In a three-plunger pump this rod joins a crankpin, 34.95 mm across and 28.4 mm long between its webs with a 1.5 mm fillet at each end, to a 15 × 34 mm crosshead pin 54 mm away. The crosshead pin is fixed in a 12 mm wide tongue that reaches 11 mm behind it and widens into the 22 mm round plunger base 13 mm ahead of it, two fixed guide shoes 10 mm wide lie above and below the tongue and reach up to 20 mm behind the pin, and a separate cap closes the crankpin end, located by two 8 mm dowel sleeves (8 mm long, half in each piece) and held by two M6 screws 24 mm either side of the crankpin's centre. The rod swings 10.7 degrees each way at 1,450 rpm in splashed oil, pushes with up to 8.9 kN and pulls with about 0.5 kN; 12,000 are made a year.

The tongue and shoes need the middle of the small end, so the rod is forked. Its slot is 13 mm wide and runs 26 mm behind the pin, which leaves over 5 mm to the shoes at their nearest.

Die-cast A380 suits 12,000 a year and runs directly on the steel pins. Each eye is 10.5 mm wide, so the pair bears 8,900/(21 × 15) = 28 MPa. The crankpin bore bears about 10 MPa. A 3 mm oil hole enters each eye at its outer end, which is unloaded when the rod pushes.

The arms are cored to two flanges and a 3 mm rib, which keeps the walls even. They carry about 50 MPa.

The crankpin half is bored 35.03 mm about a centre 0.015 mm beyond the joint, because the screws draw the bore in across it. The dowel seats are 8.02 mm, a sliding fit, so the cap comes off without tools on the sleeves.

CAD program (CadQuery, mm):

```python
"""Connecting rod. The origin is the crankpin's centre; the crosshead pin lies toward -x, y is up and z runs along the pins."""

import math
import cadquery as cq

TIGHT = 0.02
CRANKPIN_D = 35
ROD_L, ROD_W, BIG_END_D, SMALL_END_D, SMALL_END_W = 54, 28, 47, 24, 34
ROD_BOLT_Y = 24
ROD_BOSS_L = 15
ROD_BOSS_W = 12
BIG_END_RELIEF = 0.03  # across the joint, where the screws draw the bore in, so that it is round once bolted
BIG_END_BORE, BIG_END_CENTRE = CRANKPIN_D + BIG_END_RELIEF, (BIG_END_RELIEF / 2, 0)
ROD_SCREWS = [(-ROD_BOLT_Y, 0), (ROD_BOLT_Y, 0)]
DOWEL_D = 8
DOWEL_SEAT = 4.5
DOWEL_DRILL = 7.8
FORK_W, FORK_DEPTH, PIN_D, ROD_RIB, EYE_OIL_HOLE = 13, 26, 15, 3, 3  # 28 MPa on the eyes at 8.9 kN
CHEEKS = [side * (FORK_W + SMALL_END_W) / 4 for side in (-1, 1)]


def half_eye(d, stock=0.3):
    """Core for one side of a bearing eye, with a cast chamfer."""
    profile = [(0, 0), (d / 2 - stock - 0.5, 0), (d / 2 - stock, ROD_W / 2 - 1.8), (d / 2 + 1.5, ROD_W / 2), (0, ROD_W / 2)]
    return cq.Workplane("XZ").polyline(profile).close().revolve(360, (0, 0), (0, 1))


def big_end_casting():
    """Rod as cast, on the -x side of the joint."""
    # the shank's sides run into the round of the big end at (x, y)
    end_y = SMALL_END_D / 2 - 0.5
    slope = (18 - end_y) / (ROD_L - 10)
    y0 = 18 + 10 * slope
    x = -(slope * y0 + math.sqrt((BIG_END_D / 2) ** 2 * (1 + slope**2) - y0**2)) / (1 + slope**2)
    y = y0 + slope * x
    body = (
        cq.Workplane("XY")
        .moveTo(x, y)
        .lineTo(-ROD_L, end_y)
        .lineTo(-ROD_L, -end_y)
        .lineTo(x, -y)
        .threePointArc((BIG_END_D / 2, 0), (x, y))
        .close()
        .extrude(ROD_W / 2, taper=1.5)
    )
    bosses = (
        cq.Workplane("XY")
        .rect(2 * ROD_BOSS_L, 2 * ROD_BOLT_Y + ROD_BOSS_W)
        .extrude(ROD_BOSS_W / 2, taper=2)
    )
    body = body.union(bosses).cut(half_eye(CRANKPIN_D))

    # pockets, which leave two flanges and a rib
    outline = (
        cq.Sketch()
        .polygon([(-10, 14), (-ROD_L, 7), (-ROD_L, -7), (-10, -14), (-10, 14)])
        .rect(2 * ROD_L, ROD_RIB, mode="s")
        .circle(BIG_END_D / 2 - 2, mode="s")
        .push([(-ROD_L, 0)])
        .circle(SMALL_END_D / 2, mode="s")
        .reset()
        .vertices()
        .fillet(2)
    )
    pockets = (
        cq.Workplane("XY", origin=(0, 0, ROD_W / 2))
        .placeSketch(outline)
        .extrude((ROD_RIB - ROD_W) / 2, taper=1.5)
    )
    small_end = cq.Solid.makeCone(
        SMALL_END_D / 2, SMALL_END_D / 2 - 0.4, SMALL_END_W / 2, cq.Vector(-ROD_L, 0, 0), cq.Vector(0, 0, 1)
    )
    beyond_joint = cq.Workplane("XY").box(BIG_END_D, 3 * BIG_END_D, 3 * ROD_W, centered=(False, True, True))
    body = body.cut(pockets).union(small_end).cut(beyond_joint)
    return body.mirror("XY", union=True)


def bore(d, centre):
    """A round tool through the whole width of the rod."""
    return cq.Workplane("XY").center(*centre).circle(d / 2).extrude(SMALL_END_W, both=True)


fork = (
    cq.Workplane("XY")
    .box(ROD_L, BIG_END_D, FORK_W)
    .translate((FORK_DEPTH - ROD_L - ROD_L / 2, 0, 0))
)
# each eye dips up oil on its unloaded side
oil_holes = (
    cq.Workplane("YZ", origin=(-ROD_L, 0, 0))
    .pushPoints([(0, z) for z in CHEEKS])
    .circle(EYE_OIL_HOLE / 2)
    .extrude(-SMALL_END_D)
)

rod = (
    big_end_casting()
    .cut(bore(BIG_END_BORE, BIG_END_CENTRE))
    .cut(bore(PIN_D + 0.03, (-ROD_L, 0)))
    .cut(fork)
    .cut(oil_holes)
)

# screw holes, reamed for dowel sleeves, which keep the cap in line with its rod
for d, depth in [(6, ROD_BOSS_L + 1), (DOWEL_DRILL, DOWEL_SEAT + 0.5), (DOWEL_D + TIGHT, DOWEL_SEAT)]:
    rod = rod.cut(cq.Workplane("YZ").pushPoints(ROD_SCREWS).circle(d / 2).extrude(-depth))

result = rod
```
